Two metal halves of an air cylinder meet at a flat joint that must hold 6.5 bar from 5 to 90 °C in the presence of grease, and this part seals both the cylinder and two 5 mm air passages that cross the joint. It lies in a recess 1.2 mm deep between diameters of 199.7 and 207 mm about the cylinder's axis, widened to 14.4 mm circles round the passages, which stand at 106 mm radius and 30° apart. Three round lands, 14.6 mm across at 109 mm radius and 120° apart, one of them midway between the passages, push into the recess from outside, and the inner wall swerves inward there to 98 mm radius; 150 joints are made each year.

Nitrile rubber stands the grease and the temperature. It is cut by laser from 1.5 mm sheet, since 150 a year would not repay a cutting die.

In the 1.2 mm recess the sheet is squeezed by 20%. Rubber does not shrink in volume, so it needs room to spread: the ring runs from 199.8 to 204.6 mm, and at full squeeze it fills (204.6² − 199.8²) × 1.5 / ((207² − 199.7²) × 1.2) = 82% of the recess. Its bore is 0.1 mm larger than the inner wall, which centres it.

At the three lands the outline is scalloped to 14.8 mm circles. The ring narrows there to 1.7 mm, and the land backs it against the pressure. Two ears, 12 mm across with 5.5 mm holes, seal the air passages without covering their edges.

The model, in CadQuery:

```python
"""Cover gasket."""

from math import cos, radians, sin
import cadquery as cq

FLAT_ANGLES = (270, 30, 150)
PORT_A, PORT_B = 255, 285  # the two air passages
BOLT_R = 109
AIR_R = 106
GASKET_IN_D, GASKET_OUT_D, GASKET_EAR_D, GASKET_HOLE_D = 199.8, 204.6, 12, 5.5  # a ring with an ear round each air passage
GASKET_T = 1.5
GASKET_SCALLOP_D = 14.8


def polar(r, angle):
    """The point r along the ray at that angle."""
    a = radians(angle)
    return r * cos(a), r * sin(a)


lands = [polar(BOLT_R, a) for a in FLAT_ANGLES]
ports = [polar(AIR_R, a) for a in (PORT_A, PORT_B)]

# A ring with three scallops and two ears
gasket = (
    cq.Workplane("XY")
    .circle(GASKET_OUT_D / 2)
    .circle(GASKET_IN_D / 2)
    .extrude(GASKET_T)
    .pushPoints(lands)
    .circle(GASKET_SCALLOP_D / 2)
    .cutThruAll()
    .pushPoints(ports)
    .circle(GASKET_EAR_D / 2)
    .extrude(GASKET_T)
    .pushPoints(ports)
    .circle(GASKET_HOLE_D / 2)
    .cutThruAll()
)

result = gasket
```
